We need a guard behind the motor of a 3.7 kg model truck, for when it backs into a kerb or box at 0.5 m/s. Measure x left from the centreline, y back from the gearbox's rear face and z up from the floor.

It mounts on that face, which is 31 mm wide from z 26 to 40, with two 2.9 mm screws at x ±9, z 34.

Keep clear of the motor, 36 mm across on an axis along x at y 16, z 64, and of the gear cover beside it, which reaches back to y 43 and down to z 44. The rear tyres begin at x ±102 and end at y 18. A deck lies above, with its underside at z 130, and reaches back to y 88. Nothing may hang below z 26. Expect grit and dry weather. One a year.

The knock carries 0.46 J. A stiff guard would pass it into two small screws, so this one is meant to bend: at an estimated 18 mm of give the force peaks near 51 N.

PA12, sintered in one piece, suits a frame of bent round bars with no mould to pay for. An 8.5 mm bar, 192 mm long, stands at y 73, z 88, with a lighter hoop that lies behind it at the same height. With the bar alone, a box taller than 130 mm would strike the deck first, whose edge stands 11 mm behind the bar. The hoop's back is at y 116, 28 mm behind that edge. As the struts give their 18 mm they also tip the bar, by up to 1.5 × 18 / 57.5 or about 27°, which brings the hoop 4 mm further forward. That leaves 6 mm between the box and the deck. The hoop rises by some 26 mm meanwhile, and has 39 mm under the deck. Two ties, 64 mm apart, join it to the bar; a box's corner midway between them bends it to at most 51 × 64 / 4 / 27 mm³, about 30 MPa. Two 7.5 mm struts run beneath the motor and then rise to the bar. At their lower bend they see 51 × 57.5 / 83 mm³, about 35 MPa. That is close to what sintered nylon stands, so test this bend first, and the two screws, which lie only 6 mm below the foot's top edge.

The foot is a 4 mm plate under the motor, with an upright flange on the gearbox and a rib between them.

CAD program (build123d, mm):

```python
"""Rear bumper. Here y runs back from the front axle, which puts the gearbox's rear face at y 372."""

from build123d import *

CLEAR = 3.2
R_BUMPER_SCREW = (9, 34)
CASE_Y = (296, 372)
CASE_FLOOR_Z = 26
R_BUMPER_TUBE = (96, 445, 88)
HOOP_REACH = 40  # the hoop's back leads the deck's edge, at y 460, by 28 and comes forward by 22 in a knock
ADD, CUT = Mode.ADD, Mode.SUBTRACT
X, Y, Z = Vector(1, 0, 0), Vector(0, 1, 0), Vector(0, 0, 1)


def both(half):
    """An outline from its half on +x."""
    return [*half, *[(-x, y) for x, y in reversed(half)]]


def section(axis, at):
    """The sketch plane across an axis: (y, z) on x, (x, z) on y, (x, y) on z."""
    return {"x": Plane.YZ.offset(at), "y": Plane.XZ.offset(-at), "z": Plane.XY.offset(at)}[axis]


def pull(sketch, axis, span, mode):
    extrude(sketch, span[1] - span[0], dir={"x": X, "y": Y, "z": Z}[axis], mode=mode)


def prism(axis, points, span, r=0, mode=ADD):
    """A polygon with rounded corners, extruded along an axis."""
    with BuildSketch(section(axis, span[0])) as outline:
        Polygon(*points, align=None)
        if r:
            fillet(outline.vertices(), r)
    pull(outline.sketch, axis, span, mode)


def discs(axis, points, d, span, mode=ADD):
    """Round bosses or holes along an axis."""
    with BuildSketch(section(axis, span[0])) as outline:
        with Locations(*points):
            Circle(d / 2)
    pull(outline.sketch, axis, span, mode)


def block(xs, ys, zs, r=0, mode=ADD, on=Plane.XY):
    with BuildSketch(on.offset(zs[0])) as outline:
        with Locations((sum(xs) / 2, sum(ys) / 2)):
            Rectangle(abs(xs[1] - xs[0]), abs(ys[1] - ys[0]))
        if r:
            fillet(outline.vertices(), r)
    extrude(outline.sketch, zs[1] - zs[0], mode=mode)


def rod(a, b, d, mode=ADD):
    way = Vector(b) - Vector(a)
    with BuildSketch(Plane(origin=a, z_dir=way)) as outline:
        Circle(d / 2)
    extrude(outline.sketch, way.length, mode=mode)


def hoop(points, d, r):
    """Round bar along a line with bent corners."""
    with BuildLine() as path:
        FilletPolyline(*points, radius=r)
    with BuildSketch(Plane(origin=points[0], z_dir=Vector(points[1]) - Vector(points[0]))) as outline:
        Circle(d / 2)
    sweep(outline.sketch, path.wire())


half, y, z = R_BUMPER_TUBE
with BuildPart() as bumper:
    rod((-half, y, z), (half, y, z), 8.5)
    hoop([(-91, y, z), (-half, y + HOOP_REACH, z), (half, y + HOOP_REACH, z), (91, y, z)], 6.5, 9)
    for side in (-1, 1):  # the hoop's ties, and the struts that guard the motor
        rod((side * 32, y, z), (side * 32, y + HOOP_REACH, z), 5.5)
        hoop([(side * 20, 395, 30.5), (side * 20, 420, 30.5), (side * 50, y, z)], 7.5, 10)
    prism("z", both([(15, CASE_Y[1]), (22, 396), (22, 414)]), (CASE_FLOOR_Z, CASE_FLOOR_Z + 4))
    block((-15, 15), (CASE_Y[1], CASE_Y[1] + 4), (CASE_FLOOR_Z, 40))
    prism("x", [(CASE_Y[1] + 3, 29), (412, 29), (CASE_Y[1] + 3, 40)], (-2, 2))
    discs("y", both([R_BUMPER_SCREW]), CLEAR, (CASE_Y[1], CASE_Y[1] + 4), CUT)

result = bumper.part
```
